Each RF match box has two servo drives on its front wall, one of them upside down. One bracket design must serve both: 600 a year, in room air.

A shaft leaves the wall squarely. Seen from the front, measure from its axis and from the wall. The motor's axis crosses the shaft 18 mm out, and its mounting face is 24.5 mm to the left. It has a 10 mm boss and three M3 threads on a 27 mm circle centred 3.5 mm below the boss, one of them lowest. The potentiometer's axis crosses 20.5 mm out, and its face is 31 mm up. It has a 19.05 mm pilot and two M3 cleats opposite each other on a 30 mm circle.

Between them turn a 24.5 mm bevel wheel and a pinion whose hub ends 18 mm from the shaft. The motor's clutch slips at 0.15 N m.

The wall has M3 threads 21.5 mm left, 11 mm down and 26 mm up. A drive must come off from the front. Stay within 18 mm right of the shaft and 30 mm below it. Wires need tying clear of the gears.

Motor and potentiometer face two directions at right angles, so the bracket is an angle with one leg for each. Both seats and the wall face are in one piece, which keeps the bevel gears in mesh when a drive is changed. It is 6061-T6, sawn and milled.

The legs are 6 mm thick. The motor leg's inner face is then 18.5 mm from the shaft, 0.5 mm clear of the pinion's hub. Two M3 screws run lengthwise through this leg, and their 3.4 mm holes leave at least 1.3 mm of metal on each side. Their heads are at the front, so nobody has to open the box.

At the slip torque the gear teeth push with 0.15/0.0051 = 29 N, little for a 36 mm long angle.

The cleat holes lie on a diagonal. Straight across, one would miss the 38 mm leg; straight out, one would break through its front edge. Two more holes in the motor leg take cable ties.

CAD program (FreeCAD, mm):

```python
"""Drive bracket."""

import math
import FreeCAD as App
import Part
from FreeCAD import Vector

CLEAR = {2: 2.4, 3: 3.4, 4: 4.5, 5: 5.3}
BRACKET_W, BRACKET_H, BRACKET_L, BRACKET_T = 38, 55, 36, 6
MOTOR_FACE, SHELF = -24.5, 31  # the bracket's outer faces, from the shaft
BRACKET_SCREWS = [(MOTOR_FACE + BRACKET_T / 2, z) for z in (-11, 26)]  # from outside, so that a drive comes off the closed box
TIE_HOLES = [(-32.5, z) for z in (-20.5, 20)]  # ties keep wires out of the gears and a pull off the solder lugs
MOTOR_Y, POT_Y = -18, -20.5
MOTOR_OFF = 3.5
MOTOR_BOSS = 10
MOTOR_RING = 27
POT_PILOT = 19.1
CLEAT_R = 15
CLEAT_ANGLE = 50
X, Y, Z = Vector(1, 0, 0), Vector(0, 1, 0), Vector(0, 0, 1)


def on_x(places, x):
    return [Vector(x, y, z) for y, z in places]


def on_y(places, y):
    return [Vector(x, y, z) for x, z in places]


def on_z(places, z):
    return [Vector(x, y, z) for x, y in places]


def polar(radius, angle, centre=(0, 0)):
    return centre[0] + radius * math.cos(math.radians(angle)), centre[1] + radius * math.sin(math.radians(angle))


MOTOR_HOLES = [polar(MOTOR_RING / 2, a, (0, -MOTOR_OFF)) for a in (30, 150, 270)]
MOTOR_SCREWS = [(MOTOR_Y + y, z) for y, z in MOTOR_HOLES]
CLEATS = [polar(CLEAT_R, CLEAT_ANGLE + a, (0, POT_Y)) for a in (0, 180)]


def drilled(shape, places, way, d, depth):
    return shape.cut([Part.makeCylinder(d / 2, depth, point, way) for point in places])


def block(xs, ys, zs):
    spans = (xs, ys, zs)
    return Part.makeBox(*(b - a for a, b in spans), Vector(*(a for a, b in spans)))


bracket = block((MOTOR_FACE, MOTOR_FACE + BRACKET_T), (-BRACKET_L, 0), (SHELF - BRACKET_H, SHELF))
bracket = bracket.fuse(block((MOTOR_FACE, MOTOR_FACE + BRACKET_W), (-BRACKET_L, 0), (SHELF - BRACKET_T, SHELF)))
bracket = bracket.removeSplitter()
bracket = drilled(bracket, on_x([(MOTOR_Y, 0)], MOTOR_FACE), X, MOTOR_BOSS, BRACKET_T)
bracket = drilled(bracket, on_x(MOTOR_SCREWS + TIE_HOLES, MOTOR_FACE), X, CLEAR[3], BRACKET_T)
bracket = drilled(bracket, on_z([(0, POT_Y)], SHELF), -Z, POT_PILOT, BRACKET_T)
bracket = drilled(bracket, on_z(CLEATS, SHELF), -Z, 3, BRACKET_T)
bracket = drilled(bracket, on_y(BRACKET_SCREWS, 0), -Y, CLEAR[3], BRACKET_L)

result = bracket
Part.show(result)
```
